- Needed: 60 a year, six under each operator's side platform on a moving gantry.
- The post hangs from a platform joist and holds the foot of a sloping brace that props the platform's outer edge.
- Datum: the joist's underside (z = 0) and the post's axis.
- Above: a 60 mm square tube joist.
- Outboard side: the brace, 16 mm thick, meets the post between z = −551 and z = −601.
- Below: a 40 mm square strut runs past, its top at z = −621. Most posts are tied to it; one is not, because that length of strut is removable.
- Worst load, on the untied post with 2 kN/m² on the floor: 3.6 kN sideways at z = −576, and 1.6 kN down.
- Room: a gearmotor ends 135 mm inboard of the axis.

The untied post decides the section. It hangs from its joist like a cantilever, with 3.6 kN pushing at 576 mm: 2.1 kN m. A 60 × 60 × 5 mm square tube has a modulus of about 16,800 mm³ with its rounded corners, which gives about 120 MPa. In S355 that leaves good reserve, so all six can be the same piece.

Sixty millimetres also matches the joist above, so the walls line up and the weld runs all round. The flat outboard face takes the 16 mm brace without a notch. The inner face stays 105 mm clear of the gearmotor.

The tube is sawn square at 621 mm, which fills the height from joist to strut. It needs no holes; everything is welded.

The part in CadQuery (millimetres):

```python
"""Brace post. Here z = 0 is its lower end, on the strut; the joist's underside lies at z = 621."""

import cadquery as cq

FLOOR_T = 4
PLATFORM_Z = 1400
PLATFORM_TUBE = 60
PLATFORM_WALL = 5
BRACE_Z = 715


def hollow(plane, w, h, wall, length):
    """A rectangular hollow section to EN 10219."""
    outer = cq.Workplane(plane).rect(w, h).extrude(length).edges("|Z").fillet(2 * wall)
    inner = cq.Workplane(plane).rect(w - 2 * wall, h - 2 * wall).extrude(length).edges("|Z").fillet(wall)
    return outer.cut(inner)


PLATFORM_FRAME_Z = PLATFORM_Z - FLOOR_T - PLATFORM_TUBE

result = hollow("XY", PLATFORM_TUBE, PLATFORM_TUBE, PLATFORM_WALL, PLATFORM_FRAME_Z - BRACE_Z)
```
